One moving piece joins a gripper's air piston to its three jaws, 120° apart, pushing with 1.18 kN and pulling with 1.09 kN over 8.5 mm; heights are from the underside of its jaw drive at the top of the stroke. Each jaw has a T-slot leaning inward at 36.9° to the axis, with a 4.2 mm neck through 2.5 mm lips and a chamber 8.2 mm wide and 3 mm deep; its inner face crosses height 0 at radius 20.8 mm and spans -2.5 to 12.5 mm. Below, 14 mm bronze bushes reach from -39 to -11 mm, a rod seal follows, and the piston seats at -50 mm in a 14.06 mm recess with an M8 bolt. A cover lies at 14 mm, the housing allows radius 14 mm, or 27.5 mm in three bays 11 mm wide, and 600 are needed a year.

Making rod and wedge in one piece leaves no joint between guide and ramps. It is 16MnCr5, turned, milled to a three-armed star, case-hardened and ground; the rod is also hard-chromed for the seal.

The arms are 7.7 mm wide and 13 mm high, 1 mm below the cover. Grooves in both flanks leave a 3.7 mm web and a T-head 2.8 mm thick, with 0.1 mm of play on each face. At the bottom of the stroke 7 mm of height is still engaged.

The star is 50 mm across, with 5.5 mm radii where the arms join the 20 mm hub. The hub's collar is only 2 mm deep and stops 0.5 mm above the bushes. A round relief at the rod's root lets the grinding wheel run out. The rod's end has a 1.5 mm bevel at 20°, so it enters the seal without cutting it.

CAD program (CadQuery, mm):

```python
"""Cam. Wedge and piston rod in one; z = 0 is the underside of the arms, the first of which points along +x."""

import math
import cadquery as cq

JAWS = 3
JAW_STROKE = 6
PISTON_STROKE = 8
WEDGE = math.degrees(math.atan2(JAW_STROKE, PISTON_STROKE))  # slope of the ramps to the axis
EDGE = 0.3
SEAL_LEAD, SEAL_SLOPE = 1.5, 20  # length and angle of the bevels that seals pass
WEDGE_PLAY = 0.1  # on each face of a T-head
DRILL_POINT = 140
TAP_DRILL = {3: 2.5, 4: 3.3, 5: 4.2, 6: 5, 8: 6.8}
PITCH = {3: 0.5, 4: 0.7, 5: 0.8, 6: 1, 8: 1.25}
BODY_H = 52
FLANGE_H = 18.5
PLUG_H = 6
BOSS_H = 7
ROD_D, ROD_PLAY = 14, 0.03  # the rod is ground so much under size; its chrome leaves 0.01 of play
HEAD_H = 31.5
COVER_T = 2
JAW_W = 18.5
JAW_H = 21.5
JAW_PROUD = 3
JAW_END = 52
JAW_L, NOSE_H, NOSE_LAND = 40, 15, 0.8  # the nose reaches under the cover
LIP_T, TEE_T, TEE_W, NECK_W = 2.5, 3, 8.2, 4.2  # slanted T-slot
CAM_D, ARM_H, CAM_GAP, HUB_D, COLLAR_H, ARM_ROOT = 50, 13, 1, 20, 2, 5.5
ARM_SIDE_PLAY, LIP_ROOM = 0.25, 0.4
RELIEF_R, RELIEF_D = 1.5, 13.4  # round run-out for the grinding wheel at the rod's root
ROD_SEAT = 3
BOLT_M = 8
ROD_THREAD = 14
HEAD_Z = BODY_H + FLANGE_H
FACE_Z = HEAD_Z + HEAD_H
JAW_Z = FACE_Z + JAW_PROUD - JAW_H
ARM_Z = FACE_Z - COVER_T - CAM_GAP - ARM_H
BOSS_Z = BODY_H - PLUG_H - BOSS_H
ROD_Z = BOSS_Z - ROD_SEAT
SLOPE = JAW_STROKE / PISTON_STROKE
SEAL_BEVEL = SEAL_LEAD * math.tan(math.radians(SEAL_SLOPE))
JAW_FOOT = -JAW_L + (NOSE_H - NOSE_LAND) * SLOPE  # where the slanted face meets the jaw's underside
CAM_FOOT = JAW_END + JAW_FOOT - (ARM_Z - JAW_Z) * SLOPE  # and that plane the underside of the arms
ARM_W, WEB_W = TEE_W - 2 * ARM_SIDE_PLAY, NECK_W - 2 * ARM_SIDE_PLAY
ROD_L = ARM_Z - ROD_Z


def polar(radius, angle):
    return radius * math.cos(math.radians(angle)), radius * math.sin(math.radians(angle))


def wedge_plane(foot):
    """The jaw's slanted face through (foot, 0, 0): x runs down the slope, z into the jaw."""
    cos, sin = polar(1, WEDGE)
    return cq.Plane(origin=(foot, 0, 0), xDir=(sin, 0, -cos), normal=(cos, 0, sin))


def point_length(d):
    return d / 2 / math.tan(math.radians(DRILL_POINT / 2))


def drilled_depth(m, thread):
    """Full-diameter depth of the tap drill for a blind thread."""
    return thread + 2 * PITCH[m]


def turned(outline):
    """A solid revolved about z, from (diameter, z) corners."""
    return cq.Workplane("XZ").polyline([(d / 2, z) for d, z in outline]).close().revolve(360, (0, 0, 0), (0, 1, 0))


def tapped_hole(m, thread):
    """A blind thread below z = 0, with its chamfer and the tap drill's end."""
    core, depth = TAP_DRILL[m], drilled_depth(m, thread)
    return turned([(0, 0), (m + 2 * EDGE, 0), (m, -EDGE), (m, -thread), (core, -thread), (core, -depth), (0, -depth - point_length(core))])


bolt_hole = tapped_hole(BOLT_M, ROD_THREAD)
slant, rod = wedge_plane(CAM_FOOT), ROD_D - ROD_PLAY

# star of arms around the hub
arm = cq.Workplane("XY").box(CAM_D, ARM_W, ARM_H, centered=(False, True, False))
cam = cq.Workplane("XY").circle(HUB_D / 2).extrude(ARM_H)
for i in range(JAWS):
    cam = cam.union(arm.rotate((0, 0, 0), (0, 0, 1), i * 360 / JAWS))
cam = (
    cam.edges("|Z")
    .edges(cq.selectors.BoxSelector((-HUB_D, -HUB_D, -1), (HUB_D, HUB_D, ARM_H + 1)))
    .fillet(ARM_ROOT)
    .intersect(cq.Workplane("XY").circle(CAM_D / 2).extrude(ARM_H))
)

# ramp that opens the jaw
ramp = (
    cq.Workplane(slant)
    .workplane(offset=LIP_T + TEE_T - WEDGE_PLAY)
    .box(CAM_D, CAM_D, CAM_D, centered=(True, True, False))
)
# grooves that leave the ribs which close it
grooves = (
    cq.Workplane(slant)
    .workplane(offset=-LIP_ROOM)
    .rarray(1, WEB_W + JAW_W / 2, 1, 2)
    .box(CAM_D, JAW_W / 2, LIP_ROOM + LIP_T + WEDGE_PLAY, centered=(True, True, False))
)
for i in range(JAWS):
    angle = i * 360 / JAWS
    cam = cam.cut(ramp.rotate((0, 0, 0), (0, 0, 1), angle)).cut(grooves.rotate((0, 0, 0), (0, 0, 1), angle))

relief_x, relief_z = RELIEF_D / 2 + RELIEF_R, -COLLAR_H - RELIEF_R  # centre of the run-out
shank = (
    cq.Workplane("XZ")
    .moveTo(0, -ROD_L)
    .lineTo(rod / 2 - SEAL_BEVEL, -ROD_L)
    .lineTo(rod / 2, SEAL_LEAD - ROD_L)
    .lineTo(rod / 2, relief_z - math.sqrt(RELIEF_R**2 - (relief_x - rod / 2) ** 2))
    .threePointArc((RELIEF_D / 2, relief_z), (relief_x, -COLLAR_H))
    .lineTo(HUB_D / 2 - EDGE, -COLLAR_H)
    .lineTo(HUB_D / 2, EDGE - COLLAR_H)
    .lineTo(HUB_D / 2, 0)
    .lineTo(0, 0)
    .close()
    .revolve(360, (0, 0, 0), (0, 1, 0))
)
cam = cam.union(shank).cut(bolt_hole.rotate((0, 0, 0), (1, 0, 0), 180).translate((0, 0, -ROD_L)))

result = cam
```
